Each steering fin is a printed nylon blade on a stainless shaft, held by one M4 button-head screw. Nylon creeps under a screw head, so something else must take the clamp and pass the load into the blade.

Datum: the screw's axis. The shaft's head has a flat 19 mm wide, which ends 7 mm towards the fin's root and runs 34 mm towards the tip. Room in the blade against that flat: 24.5 mm wide, 2.48 mm thick, 7 mm towards the root and 29 mm towards the tip. The slot is open at the root.

The fin's drive gives 3 N m, 6.6 at stall, and the screw clamps with about 3 kN. The fin lives in sea water and comes off for service. 80 a year.

A flat plate, bonded into the slot with epoxy, puts metal on metal under the screw. I cut it by laser from 2.28 mm stainless 316, the same steel as the shaft, so the two make no couple in the sea. Tumbling takes off the burrs but leaves the faces too smooth for epoxy, so they are roughened with 80 grit and degreased just before bonding.

At stall the torque moves the clamping force sideways by 6.6/3 = 2.2 mm. The flat reaches 9.5 mm to either side, so the joint stays closed and has no play.

The plate is 24 mm wide and 35.5 mm long. Its 4.5 mm hole sits 6.5 mm from the root end. The other 29 mm run towards the tip, where they give the bond its area. The corners have 2 mm radii, which ease it into the slot.

The model, in CadQuery:

```python
"""Fin plate. Its screw's 3 kN on a flat 19 wide hold the servo's torque without play, and no nylon lies in the clamp."""

import cadquery as cq

FIN_SCREW_AT = 101
FIN_PLATE, FIN_PLATE_WIDTH, FIN_PLATE_SPAN = 2.28, 24, (94.5, 130)  # bonded into the blade; the screw clamps it on the stock's flat
CLEARANCE = {3: 3.4, 4: 4.5, 5: 5.5, 6: 6.6, 8: 9}

plate = (
    cq.Workplane("XY")
    .center(0, FIN_SCREW_AT - sum(FIN_PLATE_SPAN) / 2)
    .rect(FIN_PLATE_WIDTH, FIN_PLATE_SPAN[1] - FIN_PLATE_SPAN[0])
    .extrude(FIN_PLATE)
    .edges("|Z")
    .fillet(2)
    .faces(">Z")
    .workplane(origin=(0, 0, 0))
    .hole(CLEARANCE[4])
)

result = plate
```
